We need the arm that joins a cutting torch to the end of its cross bar. Zero is on the bar's axis, 11 mm beyond its shoulder, with x forward, y outward and z up.

The spigot is 11.95 mm across and 21.5 mm long, along y. An M6 bolt and a washer 17 mm across and 3 mm thick on its end must clamp the arm against the bar's shoulder, at any swing angle.

The torch tilts about a stud along x, at y = −13, z = −39. The stud has a cone, 16 mm across at x = 13 and narrowing rearward at 15° a side, then a 9.9 mm shank that ends at x = −10.5. A like washer and a wing nut behind draw it in with 730 N. The torch ring's neck begins at x = 14 and carries a degree scale to be read against the arm.

Torch and hoses load the tilt axis with 1.3 N m. The flame is near, and spatter lands here. Volume is 1,500 a year.

Two bores at right angles and on different levels make a shape that wastes bar stock, so I cast it by lost wax in brass CC754S and machine only the fits. Brass doesn't rust onto the steel bar.

The hub is 22 mm across and 22 long, half a millimetre longer than the spigot, so the bolt clamps the hub and not the spigot's end. Its bore is reamed to 12.

The sleeve is 19 mm across and runs from x = −12 to 13. The shank ends 1.5 mm inside it, so the nut can always draw the cone home. The 10 mm bore opens in a matching 15° cone to 16 mm at the front, which leaves 1.5 mm of wall at the mouth, 1 mm under the index.

A web 11 mm thick and about 14 wide joins the two. In bending it sees 1,300 / (11 × 14² / 6) = 3.6 MPa.

A cast notch on top of the sleeve's front end is the index for the scale.

CAD program (CadQuery, mm):

```python
"""Torch arm."""

import math
import cadquery as cq

SPIGOT_D = 12
HUB_D = 22
HUB_L = 22
ARM_IN, ARM_DOWN, ARM_T = 13, 39, 11  # how far the tilt axis lies inward of the hub's middle and below it, and the web's thickness; the wing nut turns clear of the tractor's heat shield but for the innermost 8 mm of the bar's travel, where its wings must stand upright
SLEEVE_D, SLEEVE_X, STUD_D = 19, (-12, 13), 10
CONE_D = 16
CONE_ANGLE = 15
TICK_W = 0.8
TICK_L = 5
TICK_DEPTH = 0.5

CONE_SLOPE = math.tan(math.radians(CONE_ANGLE))
SLEEVE_CONE = [(CONE_D / 2, 0), (STUD_D / 2, (STUD_D - CONE_D) / 2 / CONE_SLOPE)]


def cut_tick(body, x0, x1, centre, radius):
    """A mark along x on top of a round, whose axis runs through centre (y, z)."""
    y, z = centre[0], centre[1] + radius
    tick = cq.Workplane("XY", origin=(x0, y, z - TICK_DEPTH)).box(
        x1 - x0, TICK_W, TICK_DEPTH + 1, centered=(False, True, False)
    )
    return body.cut(tick)


def arm_casting():
    """The arm as cast, about the middle of its hub."""
    hub = cq.Workplane("XZ").circle(HUB_D / 2).extrude(HUB_L / 2, both=True)
    sleeve = (
        cq.Workplane("YZ", origin=(SLEEVE_X[0], -ARM_IN, -ARM_DOWN))
        .circle(SLEEVE_D / 2)
        .extrude(SLEEVE_X[1] - SLEEVE_X[0])
    )
    web = (
        cq.Workplane("YZ")
        .polyline([
            (-8, 0), (8, 0), (8, -18), (5 - ARM_IN, -ARM_DOWN - 5),
            (-ARM_IN - 5, 5 - ARM_DOWN), (-8, -16),
        ])
        .close()
        .extrude(ARM_T / 2, both=True)
        .edges(cq.selectors.NearestToPointSelector((0, 8, -18)))
        .fillet(10)
        .edges(cq.selectors.NearestToPointSelector((0, -8, -16)))
        .fillet(6)
    )
    body = hub.union(sleeve).union(web)
    return cut_tick(body, SLEEVE_X[1] - TICK_L, SLEEVE_X[1], (-ARM_IN, -ARM_DOWN), SLEEVE_D / 2)


spigot_bore = cq.Workplane("XZ").circle(SPIGOT_D / 2).extrude(HUB_L / 2 + 1, both=True)
stud_bore = (
    cq.Workplane("YZ", origin=(SLEEVE_X[0] - 1, -ARM_IN, -ARM_DOWN))
    .circle(STUD_D / 2)
    .extrude(SLEEVE_X[1] - SLEEVE_X[0] + 2)
)
cone = (
    cq.Workplane("XY", origin=(SLEEVE_X[1], -ARM_IN, -ARM_DOWN))
    .polyline([(0, 0), *[(x, r) for r, x in SLEEVE_CONE], (SLEEVE_CONE[-1][1], 0)])
    .close()
    .revolve(360, (0, 0, 0), (1, 0, 0))
)

result = arm_casting().cut(spigot_bore).cut(stud_bore).cut(cone)
```
